This link joins the elbow drive's output to the wrist drive. Zero is the elbow axis at the output face; y runs up the forearm, z outward.

Output: 10 mm pilot and, on a 26 mm circle, M3 threads at 15° to 225° in 30° steps, 315° and 345° from x, and a 3 mm dowel at 255°. Below z = -11 the elbow's clamp sweeps a 35 mm radius, and below z = -13.7 its screw heads sweep 35.6 mm.

Wrist drive: 56 mm across, axis at z = -23.5, from y = -92 to -36. Its 3 mm pin points to +z at y = -73. A cap clamps its far side from y = -85 to -60, with M3 screws at x = ±30.5. Its plugs, 36 mm wide, leave sideways at y = -44 to -36, on opposite sides in the two arms.

A cover screws to both flanks at y = -48, z = -2. The hand holds 3 kg, 272 mm from the elbow. 200 a year, one design for both arms.

The link is a crowned plate over the elbow that runs on into half a clamp for the wrist drive. Everything below the output face starts at y = -35.5, which clears the sweeping clamp by 0.5 mm. The clamp's screw heads pass below the flanks, which end at z = -11, and clear the wrist drive by 0.4 mm.

The crown is 9.5 mm high in the middle. The wrist drive's bore reaches up to 4.5 mm, so 5 mm of metal stay over it. At the elbow the screws sit on 4 mm, and their heads disappear in the crown.

The weakest place is the plate just before the clamp, 56 mm wide and about 7.5 mm thick on average. There the load's lever is 236 mm: 29 N × 0.236 m = 7 N m, or about 15 MPa across the plate. So 6061 is strong enough.

Both flanks are notched for the plugs and threaded for the cover, which makes one part fit both arms. It is milled from a block, and the long top edges and the round end are rounded by 2 mm because people touch them. The top edge toward the hand, at y = -85, is rounded by 2 mm too: it stands 5 mm over the wrist drive, and left square it would be a sharp step under the fingers.

CAD program (FreeCAD, mm):

```python
"""Elbow link."""

import math
import FreeCAD as App
import Part
from FreeCAD import Vector

TEN = (15, 45, 75, 105, 135, 165, 195, 225, 315, 345)  # places on an output's bolt circle, in degrees
DOWEL_AT = 255


class SMALL:
    d, length = 56, 56
    circle, screw, pilot, pin_at = 26, 3, 10, 19
    ear, ear_w, seat, ring = 30.5, 33.5, 10, 31


CAP = 8
LEAD_IN = 0.4
PORT = 10.2


class PLUG:  # the moulded hood of an XT30(2+2) plug
    w, play = 15, 0.2


PLUGS_W = 2 * (PORT + PLUG.play) + PLUG.w
PILOT_H, DOWEL_D, DOWEL_DRILL, DOWEL_OUT, KEY_OUT = 1.5, 3, 2.8, 3, 2
SLIP = 0.02
SLIT = 0.5
CLAMP_INSET = 5.5
BLEND = 4.2
PITCH = {2.5: 0.45, 3: 0.5, 4: 0.7, 5: 0.8}
CLEAR = {2.5: 2.7, 3: 3.2, 4: 4.3}
COUNTERBORE = {2.5: 4.9, 3: 5.9, 4: 7.5}


class ELBOW_HANGER:
    drive = SMALL
    offset, crown, edge, half, flank = 23.5, 9.5, 3.5, 28, 11
    reach, top, start, band = 92, 35.5, 7, 25
    cap_start, cap, seat = 7, 25, 4


EDGE_R = 2
SEAM = 0.3
X, Y, Z = Vector(1, 0, 0), Vector(0, 1, 0), Vector(0, 0, 1)
UPSIDE_DOWN = App.Placement(Vector(0, 0, 0), App.Rotation(X, 180))


def spot(x, y, z, out):
    """A screw's place: the middle of the face under its head, and the way its head looks."""
    return App.Placement(Vector(x, y, z), App.Rotation(Z, out))


def around(diameter, angles, z=0):
    return [App.Placement(Vector(0, 0, 0), App.Rotation(Z, a)) * App.Placement(Vector(diameter / 2, 0, z), App.Rotation())
            for a in angles]


def clamp_spots(size, start, width, drive):
    return [drive * spot(s * size.ear, -size.seat, -d, -Y) for s in (1, -1) for d in (start + CLAMP_INSET, start + width - CLAMP_INSET)]


CUFF_SPOTS = [spot(s * (ELBOW_HANGER.half + 1.5), -48, -2, X * s) for s in (1, -1)]


def holes(part, spots, d, depth, start=0):
    tool = Part.makeCylinder(d / 2, depth, Vector(0, 0, -start - depth))
    for s in spots:
        part = part.cut(tool.transformed(s.toMatrix()))
    return part


def tapped(part, spots, d, depth, start=0):
    """Thread at its major diameter, and the tap drill three pitches deeper."""
    part = holes(part, spots, d, depth, start)
    return holes(part, spots, d - PITCH[d], depth + 3 * PITCH[d], start)


def reamed(part, spots, fit, depth):
    """A dowel's hole, and its drill a little deeper."""
    part = holes(part, spots, DOWEL_D + fit, depth)
    return holes(part, spots, DOWEL_DRILL, depth + 0.6)


def counterbored(part, spots, d, grip, above=20):
    part = holes(part, spots, CLEAR[d], grip)
    return holes(part, spots, COUNTERBORE[d], above, -above)


def recess(part, place, d, depth):
    """A round seat with a lead-in at its mouth."""
    part = holes(part, [place], d, depth)
    cone = Part.makeCone(d / 2, d / 2 + LEAD_IN, LEAD_IN, Vector(0, 0, -LEAD_IN))
    return part.cut(cone.transformed(place.toMatrix()))


def block(xs, ys, zs):
    return Part.makeBox(xs[1] - xs[0], ys[1] - ys[0], zs[1] - zs[0], Vector(xs[0], ys[0], zs[0]))


def span(size, middle=0):
    return middle - size / 2, middle + size / 2


def half_ring(size, radius, start, width, drive):
    """One half of a split clamp with its two ears, on the key pin's side, not yet bored."""
    z = -start - width
    # centre of the round between ring and ear, and its two ends
    cy = size.seat + BLEND
    cx = math.sqrt((radius + BLEND) ** 2 - cy ** 2)
    k = radius / (radius + BLEND)
    to_ring = Vector(-cx, -cy, 0).normalize()
    to_mid = (to_ring + Vector(0, -1, 0)).normalize()
    mx, my = cx + BLEND * to_mid.x, cy + BLEND * to_mid.y

    right_low, right_top = Vector(size.ear_w, SLIT, z), Vector(size.ear_w, size.seat, z)
    left_low, left_top = Vector(-size.ear_w, SLIT, z), Vector(-size.ear_w, size.seat, z)
    right_ear, right_mid, right_ring = Vector(cx, size.seat, z), Vector(mx, my, z), Vector(k * cx, k * cy, z)
    left_ear, left_mid, left_ring = Vector(-cx, size.seat, z), Vector(-mx, my, z), Vector(-k * cx, k * cy, z)
    wire = Part.Wire([
        Part.LineSegment(right_low, right_top).toShape(),
        Part.LineSegment(right_top, right_ear).toShape(),
        Part.Arc(right_ear, right_mid, right_ring).toShape(),
        Part.Arc(right_ring, Vector(0, radius, z), left_ring).toShape(),
        Part.Arc(left_ring, left_mid, left_ear).toShape(),
        Part.LineSegment(left_ear, left_top).toShape(),
        Part.LineSegment(left_top, left_low).toShape(),
        Part.LineSegment(left_low, right_low).toShape(),
    ])
    return Part.Face(wire).extrude(Vector(0, 0, width)).transformed(drive.toMatrix())


def saddle(part, size, start, width, drive, reach):
    """Bores the half that carries a drive, with the hole for its key pin and the threads for its cap."""
    part = holes(part, [drive], size.d, reach)
    part = key_hole(part, size, drive)
    return tapped(part, clamp_spots(size, start, width, drive), size.screw, size.seat + 4, size.seat)


def key_hole(part, size, drive):
    return reamed(part, [drive * spot(0, size.d / 2 - 1, -size.pin_at, -Y)], SLIP, KEY_OUT + 1.3)


def bolted_face(part, size, angles, seat):
    """What a link needs to sit on an output: pilot recess, dowel hole, and screw seats."""
    part = recess(part, UPSIDE_DOWN, size.pilot, PILOT_H + 0.3)
    part = reamed(part, [p * UPSIDE_DOWN for p in around(size.circle, [DOWEL_AT])], SLIP, DOWEL_OUT + 0.5)
    return counterbored(part, around(size.circle, angles, seat), size.screw, seat)


def hung_drive(link):
    """The drive's frame: z out of the output face; y toward the key pin."""
    return App.Placement(Vector(0, -link.reach, -link.offset), App.Rotation(X, 90))


def crown_section(link, y):
    half, edge = link.half + 1, link.edge
    left, right = Vector(-half, y, edge), Vector(half, y, edge)
    sides = Part.makePolygon([left, Vector(-half, y, -link.flank), Vector(half, y, -link.flank), right])
    top = Part.Arc(right, Vector(0, y, link.crown), left).toShape()
    return Part.Face(Part.Wire(sides.Edges + [top]))


def wrist_window():
    """The wrist drive's plugs pass the link's flank and its cover here."""
    link = ELBOW_HANGER
    return block((-40, 40), (SMALL.length - CAP - link.reach - 0.5, -20), span(PLUGS_W + 2 * SEAM, -link.offset))


link = ELBOW_HANGER

size, end = link.drive, link.reach - link.start
part = crown_section(link, 50).extrude(Vector(0, -50 - end, 0))

left, right = Vector(-link.half, 0, -link.flank), Vector(link.half, 0, -link.flank)
sides = Part.makePolygon([left, Vector(-link.half, -200, -link.flank), Vector(link.half, -200, -link.flank), right])
round_end = Part.Arc(right, Vector(0, link.half, -link.flank), left).toShape()
plan = Part.Face(Part.Wire(sides.Edges + [round_end]))
part = part.common(plan.extrude(Vector(0, 0, 50)))

part = part.cut(block(span(100), (-link.top, 60), (-50, 0)))
part = part.fuse(half_ring(size, size.ring, link.start, link.band, hung_drive(link))).removeSplitter()
part = part.makeFillet(EDGE_R, [e for e in part.Edges if e.BoundBox.ZMin > 1])  # all round the top; after the ring, which just meets the round at the hand's end
part = saddle(part, size, link.cap_start, link.cap, hung_drive(link), link.reach - link.top)
part = bolted_face(part, size, TEN, link.seat)
part = part.cut(wrist_window())
part = holes(part, CUFF_SPOTS, 3, 16)

result = part.removeSplitter()
Part.show(result)
```
